- Holds the starboard end of a tail rotor's shaft, and one side of the tail servo's plate.
- Datum: shaft axis; x to port, y aft, z up.
- Bearing: 15 × 32 × 9, its inboard face at x −17. An 18 mm washer and an M6 screw close the shaft's end, and must be reached from outside.
- A belt pulley turns between x ±17.
- Front support: flat face at y −62, with M5 threads at x −23, z ±28; screws go in from behind.
- Servo plate: front face at y 60.7, with M5 screws at x −23, z ±12, from behind.
- Load: 250 N from the belt, toward the front, and 180 N from the tail rotor's thrust at full power, toward starboard along the shaft.
- It comes off whenever the belt is changed. Ten a year.

This cheek has to come off without disturbing the rest, so all its screws run fore and aft and it leaves sideways off the bearing's shaft. It is milled from 6061 plate, 12 mm thick, and anodised.

The bearing's seat is bored 9 mm deep from the inboard face, with 0.01 mm of press. A 3 mm lip stays behind it and takes the rotor's thrust, at 0.6 MPa in shear. The lip is open to 27 mm, so the shaft's washer and screw pass through.

The body is 40 mm high, 4 mm above and below the bearing. At the front it widens to a 68 mm foot, 10 mm thick, whose two ears bring the M5 screws out past the body. The inner corners have a 3.5 mm radius, which still clears the screw heads.

At the back, two M5 threads, 13 mm deep, take the servo plate directly in the cheek's edge. That saves a bracket.

The part in CadQuery (millimetres):

```python
"""Starboard tail cheek. Here x is aft, y up and z to port; the origin is on the shaft's axis at the inboard face, the brief's x -17."""

import math
import cadquery as cq

PITCH = {3: 0.5, 4: 0.7, 5: 0.8, 6: 1, 8: 1.25, 10: 1.5, 12: 1.75}
CLEAR = {3: 3.4, 4: 4.5, 5: 5.5, 6: 6.6, 8: 9, 10: 11}
TAP_DRILL = {3: 2.5, 4: 3.3, 5: 4.2, 6: 5, 8: 6.8, 10: 8.5, 12: 10.2}


def tapped(at, size, depth):
    """A blind thread running forward from a point on the aft face, drilled three pitches deeper."""
    core, floor = TAP_DRILL[size], depth + 3 * PITCH[size]
    tip = floor + core / 2 / math.tan(math.radians(59))
    return (
        cq.Workplane("XY", origin=at)
        .polyline([(0, 0), (0, size / 2), (-depth, size / 2), (-depth, core / 2), (-floor, core / 2), (-tip, 0)])
        .close()
        .revolve(360, (0, 0, 0), (1, 0, 0))
    )


TAIL_ROD_AT = (42.5, 30)  # aft of the tail shaft and above it
CHEEK_T = 12
TAIL_CHEEK_FRONT = 62
TAIL_EAR = (28, 10)
TAIL_CHEEK_SCREWS = (-12, 12)
SERVO_PLATE_T = 4.76
SERVO_FACE = 23
TAIL_WEB_Y = TAIL_ROD_AT[0] + SERVO_FACE - SERVO_PLATE_T
SEAT = 0.01
SHAFT_D = 15
SHAFT_BEARING = (SHAFT_D, 32, 9)


def cheek_bore(part):
    part = part.cut(cq.Workplane("XY").circle(27 / 2).extrude(-CHEEK_T))
    return part.cut(cq.Workplane("XY").circle((SHAFT_BEARING[1] - SEAT) / 2).extrude(-SHAFT_BEARING[2]))


def tail_cheek():
    front, (screw, thick) = -TAIL_CHEEK_FRONT, TAIL_EAR
    ear_back = front + thick
    half = [(TAIL_WEB_Y, 20), (ear_back, 20), (ear_back, screw + 6), (front, screw + 6)]
    part = (
        cq.Workplane("XY")
        .polyline(half + [(u, -v) for u, v in half[::-1]])
        .close()
        .extrude(-CHEEK_T)
    )
    # the ears' outer corners, then the roots
    part = (
        part.edges("|Z")
        .filter(lambda e: abs(e.Center().x - ear_back) < 0.01 and abs(e.Center().y) > screw)
        .fillet(1)
    )
    part = (
        part.edges("|Z")
        .filter(lambda e: abs(e.Center().x - ear_back) < 0.01 and abs(e.Center().y) < screw)
        .fillet(3.5)
    )
    part = cheek_bore(part)
    part = part.cut(
        cq.Workplane("YZ", origin=(front, 0, -CHEEK_T / 2))
        .pushPoints([(s * screw, 0) for s in (1, -1)])
        .circle(CLEAR[5] / 2)
        .extrude(thick)
    )
    for v in TAIL_CHEEK_SCREWS:
        part = part.cut(tapped((TAIL_WEB_Y, v, -CHEEK_T / 2), 5, 13))
    return part


result = tail_cheek()
```
